A tilting machine table has two engraved degree scales, and each needs a fixed mark to read against. The same piece should serve both places; 1,200 are needed a year.

- Place one: a flat on a lug's rounded top, 13 mm long from the scale's face and 17.4 mm wide. The scale's surface is 1.5 mm above the flat, with lines 0.9 mm apart.
- Place two: an open flat beside a turning rim. The scale starts 1.5 mm above the flat, with lines 1.3 mm apart.
- Scale lines are 0.17 mm wide.
- Each place has two holes for 2 mm grooved pins with 3.5 mm heads, 8 mm apart and 8 mm from the scale.
- The mark must not touch the moving scale. Coolant and oil reach it.

The lug sets the thickness: 1.5 mm sheet brings the plate's top level with the scale there. On the rim its top is level with the start of the lines, so one plate suits both. Aluminium 5052-H32 resists coolant and can be laser cut and engraved without tooling.

The outline is 12 × 15 mm. In the 13 mm flat that leaves 0.5 mm to the scale and 0.5 mm behind. The two 2.3 mm holes clear the pins, which grip in the casting.

The mark is a groove 0.15 mm wide, slightly narrower than the scale lines, and 0.3 mm deep. It runs 6 mm from the plate's middle to the edge at the scale, clear of the pin heads.

The model, in build123d:

```python
"""Index plate."""

from build123d import *

INDEX_L = 12
INDEX_W = 15
INDEX_T = 1.5
RIVET_GAP = 8
RIVET_HOLE = 2.3
UP = (Align.CENTER, Align.CENTER, Align.MIN)
DOWN = (Align.CENTER, Align.CENTER, Align.MAX)
RIVETS = [Pos(-1.5, side * RIVET_GAP / 2) for side in (-1, 1)]

with BuildPart() as plate:
    Box(INDEX_L, INDEX_W, INDEX_T, align=UP)
    with Locations(*RIVETS):
        Hole(RIVET_HOLE / 2)
    with Locations((INDEX_L / 4, 0, INDEX_T)):
        Box(INDEX_L / 2, 0.15, 0.3, align=DOWN, mode=Mode.SUBTRACT)

result = plate.part
```
